A pneumatic gripper's gear room needs a top plate that also seats against the robot's flat adapter. Measured from the gripper's centre, the star-shaped body below has arms 173 mm long and 140 mm wide at 0, 120 and 240°, tapered at 30° a side to 100 mm at their ends and joined by hollows of 150 mm radius, M5 threads at (135, ±58) on each arm and at 79.5 mm radius between arms, 4 mm dowels at (110, 59) and 120° further round, and two air holes at (-89, ±17.3) with O-rings under 8 bar. The adapter has M8 threads between the arms at 65 mm radius, with 12 mm centring sleeves, or at 94 mm; some adapters feed air straight into the two air holes, which are otherwise plugged, and a 25 mm passage through the centre must stay open (200 a year).

Both faces of this plate are joints, so it has to be flat and nothing may stand proud. It is milled from 12 mm 6061 plate, faced to 7.5 mm and anodised.

The outline follows the body, so the gear room is covered to its edges. Nine countersunk M5 screws hold it, and their countersinks are 0.3 mm larger in radius than the heads, which therefore lie below the surface. Two holes of 4.03 mm slip over the dowels and place the robot's sleeves relative to the body.

The sleeve seats are 12 mm wide and 3 mm deep, which leaves 4.5 mm of plate round the 9 mm bolt holes. Both air holes are threaded M5 through the full thickness. The same hole then takes either a plug or a hose-free feed. At 8 bar an 8 mm seal seat lifts the plate with only 50 × 0.8 = 40 N. The centre hole is 28 mm.

The model, in CadQuery:

```python
"""Lid."""

from math import cos, hypot, radians, sin, tan
import cadquery as cq

BREAK = 0.3  # chamfer of small holes and edges
ARMS = (0, 120, 240)
HOLLOWS = (60, 180, 300)
ARM_L, ARM_W, NOSE_W, NOSE_ANGLE = 173, 140, 100, 30
LID_T = 7.5
HOLLOW_R = 150
BEVEL_W = (ARM_W - NOSE_W) / 2
CENTRE_D = 28
BOLT_D = 9
INNER_BOLT_R, OUTER_BOLT_R = 65, 94
LID_SEAT_D, LID_SEAT_H = 12, 3
DUCT_Y = 17.3
DROP_X = 89
DIRECT_TAP_D = 5  # hose-free connections through the lid
LID_SCREW_ARM, LID_SCREW_R = (135, 58), 79.5
LID_DOWEL = (110, 59)
DOWEL_D = 4
DOWEL_SLIP = 0.03
SUNK_HEAD = {3: (6.72, 1.86, 2), 5: (11.2, 3.1, 3)}
CLEAR = {3: 3.4, 4: 4.5, 5: 5.5, 6: 6.6}


def turned(point, angle):
    """A point (x, y), turned about the gripper's centre."""
    c, s = cos(radians(angle)), sin(radians(angle))
    return (point[0] * c - point[1] * s, point[0] * s + point[1] * c)


def around(points, angles):
    return [turned(p, a) for a in angles for p in points]


INNER_BOLTS = around([(INNER_BOLT_R, 0)], HOLLOWS)
OUTER_BOLTS = around([(OUTER_BOLT_R, 0)], HOLLOWS)
LID_SCREWS = around([LID_SCREW_ARM, (LID_SCREW_ARM[0], -LID_SCREW_ARM[1])], ARMS) + around([(LID_SCREW_R, 0)], HOLLOWS)
LID_DOWELS = around([LID_DOWEL], ARMS[:2])
DUCTS = {"A": -DUCT_Y, "B": DUCT_Y}
DROPS = [(-DROP_X, y) for y in DUCTS.values()]


def outline():
    """Corners of housing and lid from above, with sharp hollows."""
    nose_l = BEVEL_W / tan(radians(NOSE_ANGLE))
    arm = [
        (ARM_L - nose_l, -ARM_W / 2),
        (ARM_L, -NOSE_W / 2),
        (ARM_L, NOSE_W / 2),
        (ARM_L - nose_l, ARM_W / 2),
        (ARM_W / 2 / tan(radians(60)), ARM_W / 2),  # hollow between two arms
    ]
    return around(arm, ARMS)


lid = (
    cq.Workplane("XY")
    .polyline(outline())
    .close()
    .extrude(LID_T)
    .edges("|Z")
    .filter(lambda e: hypot(e.Center().x, e.Center().y) < ARM_L / 2)
    .fillet(HOLLOW_R)
)

# bolt seats with a lead-in
lid = (
    lid.faces(">Z")
    .workplane(origin=(0, 0, LID_T))
    .pushPoints(INNER_BOLTS)
    .cboreHole(BOLT_D, LID_SEAT_D, LID_SEAT_H)
    .faces(">Z")
    .edges(cq.selectors.RadiusNthSelector(0))
    .chamfer(BREAK)
)

lid = (
    lid.faces(">Z")
    .workplane(origin=(0, 0, LID_T))
    .hole(CENTRE_D)
    .pushPoints(OUTER_BOLTS)
    .hole(BOLT_D)
    .pushPoints(LID_SCREWS)
    .cskHole(CLEAR[5], SUNK_HEAD[5][0] + 2 * BREAK, 90)
    .pushPoints(LID_DOWELS)
    .hole(DOWEL_D + DOWEL_SLIP)
    .pushPoints(DROPS)
    .hole(DIRECT_TAP_D)
)

result = lid
```
